A pull handle is screwed to a thin steel panel, 0.8 mm, by M4 × 12 screws from behind. Under each screw head we want something to spread the load, because the panel would bend round a bare head.

Each screw carries 125 N straight out, plus knocks that tip the handle sideways. The handle needs at least 8 mm of the screw in its thread. From the screw's axis it is 11 mm to the start of the bend at the panel's edge, in line with the handle. Across the handle there are 14 mm free each way behind the panel, but the panel's own air holes, 5 mm across flats, begin as near as 8.1 mm from the axis. Behind the panel, keep everything, including the 3.1 mm screw head, within 9 mm. Air there reaches 55 °C. Quantity: 12,000 a year.

The 12 mm screw settles the thickness: 12 − 0.8 − 8 leaves 3.2 mm, so I take 3 mm. With the screw head it stands 6.1 mm behind the panel.

The plate is 24 × 19. The 19 mm side lies along the handle and ends 1.5 mm short of the bend, so the pull passes into the stiff folded edge over a very short strip of thin sheet. The 24 mm side lies across the handle, where a sideways knock tries to tip it. It reaches 12 mm from the axis, so up to 3.9 mm of it lies over the air holes. There it bears only on the webs between them, and it partly covers a few holes, too few to matter to the air flow.

Low-carbon steel DC01 is enough. At 12,000 a year the plate is pierced and blanked in one stroke, tumbled and zinc plated. The 4.5 mm hole clears M4 and is wider than the sheet is thick, which spares the punch. The corners have a 2 mm radius.

The part in FreeCAD (millimetres):

```python
"""Backing plate."""

import FreeCAD as App
import Part
from FreeCAD import Vector

M4_CLEAR = 4.5
BACKING_L, BACKING_W, BACKING_T, BACKING_R = 24, 19, 3, 2

plate = Part.makeBox(
    BACKING_L, BACKING_W, BACKING_T, Vector(-BACKING_L / 2, -BACKING_W / 2, 0)
)
corners = [
    e
    for e in plate.Edges
    if abs(e.Vertexes[0].Z - e.Vertexes[1].Z) > BACKING_T / 2
]
plate = plate.makeFillet(BACKING_R, corners)

hole = Part.makeCylinder(M4_CLEAR / 2, BACKING_T + 2, Vector(0, 0, -1))
result = plate.cut(hole)

Part.show(result)
```
